A drone's electronics sit in a shell that is lowered over its arms, so the shell is open below. This part closes it and stays on during battery changes. Datum: craft centre at the shell's bottom edge; x right, y aft, z up; mm.

- Shell: 216 square, hollowed to radius 182 about (±200, ±200); wall 1.6.
- Shell slots run up from the bottom edge: 21.5 wide in each hollow for a 16 mm round arm, and 20 wide in front for a 15 mm square boom. Tube axes are at z = 57. Close the slots below the tubes, but let cooling air through.
- Battery case: 93.2 wide, front at y = -86; it slides out aft.
- Four posts with M3 threads, ends at z = 5: (±58, 40) and (±58, -44).
- A 30 × 20 rangefinder looks down at (-78, 0).
- Load: own weight and propeller wash, in a dry hangar.
- 40 a year.

The battery case needs a clear way aft, so the cover is a horseshoe round it, with 0.5 mm of play at each side and 2 mm in front. Five upright tongues with ribs and vents would need a mould; 40 a year does not justify one, so it is printed in PA12, lying flat.

The floor is 1.6 mm thick. A rim 6 mm high and two cross ribs on each leg stiffen it. Each tongue fills a shell slot with 0.5 mm of play a side. The four under the arms end in a half-round of 8.5 mm radius; the front one stops at z = 47, 2.5 mm below the boom.

The arm tongues have 3.5 mm vents at 7 mm pitch. Two gussets behind each tongue stand between the columns of vents, so they support it without blocking air. Four bosses 5 mm high meet the posts, with 3.4 mm holes for M3 screws. A 34 × 24 mm window leaves 2 mm round the rangefinder.

CAD program (FreeCAD, mm):

```python
"""Belly cover."""

import math
import FreeCAD as App
import Part
from FreeCAD import Vector

ARM_Z = 90  # the axes of arms and booms, above the floor that the craft stands on; the shell's bottom edge is at HOUSING_BOTTOM
MOTOR_XY = 200  # the four rotor axes stand on a square
MOTOR_R = MOTOR_XY * math.sqrt(2)
ARM_ANGLES = (45, 135, 225, 315)
BOOM_ANGLES = (90, 270)
M3_CLEAR = 3.4
PRINT_PLAY = 0.5
BOSS_D = 9
HOUSING_W, HOUSING_WALL = 216, 1.6
HOUSING_BOTTOM = 33
SCALLOP_R = 182  # the four slanted faces are hollowed about the rotor axes
HOUSING_CORNER = 9
VENT_D, VENT_PITCH, VENT_FIELD = 3.5, 7, 40
ARM_HOLE, BOOM_HOLE = 17, 20
SLOT_W = 21.5
TONGUE_RIB = 10
BELLY_T, BELLY_RIB, BELLY_RIB_T, BELLY_RIB_Y = 1.6, 6, 1.5, 30
BELLY_POST, BELLY_POST_X, BELLY_POST_Y = 40, 58, (40, -44)
BATTERY_W = 86
PAD_FITTED = 4.2
SLEEVE_WALL = 1.5
SLEEVE_W = BATTERY_W + PAD_FITTED + 2 * SLEEVE_WALL
BAY_FACE = -88
PLATE_T = 2
CLAMP_H = 10
LOWER_Z = ARM_Z - CLAMP_H - PLATE_T
UNDER_SCREWS = (-68, -88)  # the height sensor hangs on the left
UP = Vector(0, 0, 1)


def turned(x, y, angle):
    return App.Rotation(UP, angle).multVec(Vector(x, y, 0))


BELLY_POSTS = [(side * BELLY_POST_X, y) for side in (1, -1) for y in BELLY_POST_Y]
ARM_LEVEL = ARM_Z - HOUSING_BOTTOM


def housing_plan(inset=0):
    """The shell's eight-sided outline: a rectangle that the four rotor discs bite into."""
    half = HOUSING_W / 2 - inset
    scallop = SCALLOP_R + inset
    corner = HOUSING_CORNER - inset
    # centre of the corner's rounding, which touches the straight side and the scallop
    cx = half - corner
    cy = MOTOR_XY - math.sqrt((scallop + corner) ** 2 - (MOTOR_XY - cx) ** 2)
    sweep = math.atan2(MOTOR_XY - cy, MOTOR_XY - cx)
    mx, my = cx + corner * math.cos(sweep / 2), cy + corner * math.sin(sweep / 2)
    tx, ty = cx + corner * math.cos(sweep), cy + corner * math.sin(sweep)
    middle = MOTOR_XY - scallop / math.sqrt(2)
    quarter = [(half, -cy), (half, cy), (mx, my), (tx, ty), (middle, middle), (ty, tx), (my, mx), (cy, half)]
    edges = []
    for a in (0, 90, 180, 270):
        p = [turned(x, y, a) for x, y in quarter]
        edges += [
            Part.LineSegment(p[0], p[1]).toShape(),
            Part.Arc(p[1], p[2], p[3]).toShape(),
            Part.Arc(p[3], p[4], p[5]).toShape(),
            Part.Arc(p[5], p[6], p[7]).toShape(),
        ]
    return Part.Face(Part.Wire(edges))


def rounded_box(width, length, height, radius, corner):
    box = Part.makeBox(width, length, height, corner)
    return box.makeFillet(radius, [e for e in box.Edges if e.BoundBox.ZLength > height / 2])


def belly_block(inset, height):
    """A horseshoe round the battery case."""
    block = housing_plan(HOUSING_WALL + PRINT_PLAY + inset).extrude(Vector(0, 0, height))
    width = SLEEVE_W + 2 * (PRINT_PLAY + inset)
    return block.cut(rounded_box(width, 2 * HOUSING_W, height, 1 + inset, Vector(-width / 2, BAY_FACE - inset, 0)))


seat = LOWER_Z - BELLY_POST - HOUSING_BOTTOM
walls = {**dict.fromkeys(ARM_ANGLES, MOTOR_R - SCALLOP_R), BOOM_ANGLES[1]: HOUSING_W / 2}

# tongues
tongues = housing_plan().extrude(Vector(0, 0, ARM_LEVEL - PRINT_PLAY))
tongues = tongues.cut(belly_block(BELLY_RIB_T / 2, BELLY_T + BELLY_RIB))
inside = housing_plan(HOUSING_WALL).extrude(Vector(0, 0, ARM_LEVEL))
tongues = tongues.cut(inside.translated(Vector(0, 0, BELLY_T + BELLY_RIB)))
slots = []
for a, wall in walls.items():
    width = (SLOT_W if a in ARM_ANGLES else BOOM_HOLE) - 2 * PRINT_PLAY
    slot = Part.makeBox(TONGUE_RIB, width, ARM_LEVEL, Vector(wall - TONGUE_RIB / 2, -width / 2, 0))
    slots.append(slot.rotated(Vector(), UP, a))
tongues = tongues.common(Part.makeCompound(slots))

# an arm's hole and the vents below it, in the three columns that fit on a tongue
grid = [(i * VENT_PITCH, (k + 0.5) * VENT_PITCH) for i in range(-1, 2) for k in range(-6, 0)]
field = [(0, 0, ARM_HOLE / 2)]
field += [(x, z, VENT_D / 2) for x, z in grid if ARM_HOLE / 2 + VENT_D < math.hypot(x, z) < VENT_FIELD]
holes = []
for a in ARM_ANGLES:
    for x, z, radius in field:
        hole = Part.makeCylinder(radius, 12, Vector(MOTOR_R - SCALLOP_R - 5, x, ARM_LEVEL + z), Vector(1, 0, 0))
        holes.append(hole.rotated(Vector(), UP, a))
tongues = tongues.cut(holes)
tongues = tongues.cut(Part.makeBox(BOOM_HOLE, 2 * HOUSING_W, BOOM_HOLE, Vector(-BOOM_HOLE / 2, -HOUSING_W, ARM_LEVEL - BOOM_HOLE / 2)))

# cover
cover = belly_block(0, BELLY_T + BELLY_RIB)
pockets = belly_block(BELLY_RIB_T, BELLY_RIB)  # a rim stays, and two ribs across each leg
for y in (-BELLY_RIB_Y, BELLY_RIB_Y):
    pockets = pockets.cut(Part.makeBox(HOUSING_W, BELLY_RIB_T, BELLY_RIB, Vector(-HOUSING_W / 2, y - BELLY_RIB_T / 2, 0)))
cover = cover.cut(pockets.translated(Vector(0, 0, BELLY_T)))
cover = cover.fuse(tongues).removeSplitter()

gussets = []
for a, wall in walls.items():  # two gussets behind each tongue
    for side in (1, -1):
        y = side * VENT_PITCH / 2 - BELLY_RIB_T / 2
        profile = Part.makePolygon([
            Vector(wall - HOUSING_WALL - TONGUE_RIB, y, BELLY_T),
            Vector(wall - 1, y, BELLY_T),
            Vector(wall - 1, y, LOWER_Z - HOUSING_BOTTOM),
            Vector(wall - HOUSING_WALL - 1, y, LOWER_Z - HOUSING_BOTTOM),
            Vector(wall - HOUSING_WALL - TONGUE_RIB, y, BELLY_T),
        ])
        gusset = Part.Face(profile).extrude(Vector(0, BELLY_RIB_T, 0))
        gussets.append(gusset.rotated(Vector(), UP, a))
bosses = [Part.makeCylinder(BOSS_D / 2, seat, Vector(x, y, 0)) for x, y in BELLY_POSTS]
cover = cover.fuse(gussets + bosses).removeSplitter()
cover = cover.cut([Part.makeCylinder(M3_CLEAR / 2, seat, Vector(x, y, 0)) for x, y in BELLY_POSTS])

# the height sensor looks through here
cover = cover.cut(rounded_box(34, 24, BELLY_T, 5, Vector(sum(UNDER_SCREWS) / 2 - 17, -12, 0)))

result = cover.removeSplitter()
Part.show(result)
```
